We need the nut that hangs a bath mixer on its wall connector and squeezes the seal between them. Take the back of the inlet nipple's flange as datum, positive toward the wall.

- Nipple: the flange is 23.8 mm across and 2.5 mm thick. Behind it is a neck 21.5 mm across and 3.5 mm long, then a 24 mm leg. The nut goes on over the neck before the nipple is screwed into the leg.
- Seal: a flat washer, 24 x 15 mm, squeezed to 1.6 mm.
- Wall connector: male G3/4 thread, its end face at 4.1 mm.
- A wall cover has its face at 17.5 mm and needs 4 mm of travel toward the nut.

The 16 bar test pulls with about 720 N, and a hand on the spout adds 20 N·m of bending. The nut is in plain view, gets wet, and is tightened by spanner. We use 60,000 a year.

The nut must trap the flange, reach past the washer and still hold enough thread, all within 13.5 mm of the datum. It ends at 13 mm, which leaves 8.9 mm of overlap with the connector.

I saw it from 30 mm hexagon bar in 304 stainless, bore it and thread it. Steel needs no plating that a spanner could chip. The hexagon leaves 1.8 mm of wall beside the G3/4 thread.

The lip is 2.5 mm thick with a 21.9 mm hole, which passes the neck and catches the flange on a ledge 0.95 mm wide. Bending of 20 N·m adds a peak pull equal to 4 x 20,000 / 22.9 = 3,500 N. With the test load, that presses the ledge at about 62 MPa. Between lip and thread, 3 mm of plain 24.2 mm bore houses the flange. Both ends are chamfered to take the points off the corners.

The model, in CadQuery:

```python
"""Union nut. z = 0 is the outer face of its lip and z points to the wall; the brief's datum is at z = 2.5."""

import math

import cadquery as cq

G34 = 26.44
G34_CORE = 24.2
NIPPLE_NECK = 21.5
NUT_AF, NUT_L, NUT_LIP, NUT_THREAD_L = 30, 15.5, 2.5, 10


def turned(*profile):
    """Revolves a profile of (diameter, z) about z."""
    return (
        cq.Workplane("XZ")
        .polyline([(d / 2, z) for d, z in profile])
        .close()
        .revolve(360, (0, 0, 0), (0, 1, 0))
    )


nut = (
    cq.Workplane("XY")
    .polygon(6, NUT_AF / math.cos(math.pi / 6))
    .extrude(NUT_L)
    .intersect(
        turned((0, 0), (NUT_AF - 1, 0), (NUT_AF + 5, 2), (NUT_AF + 5, NUT_L - 2), (NUT_AF - 1, NUT_L), (0, NUT_L))
    )
    .faces(">Z").workplane().hole(NIPPLE_NECK + 0.4)
    .faces(">Z").workplane().hole(G34_CORE, NUT_L - NUT_LIP)
    .faces(">Z").workplane().hole(G34, NUT_THREAD_L)
)

result = nut
```
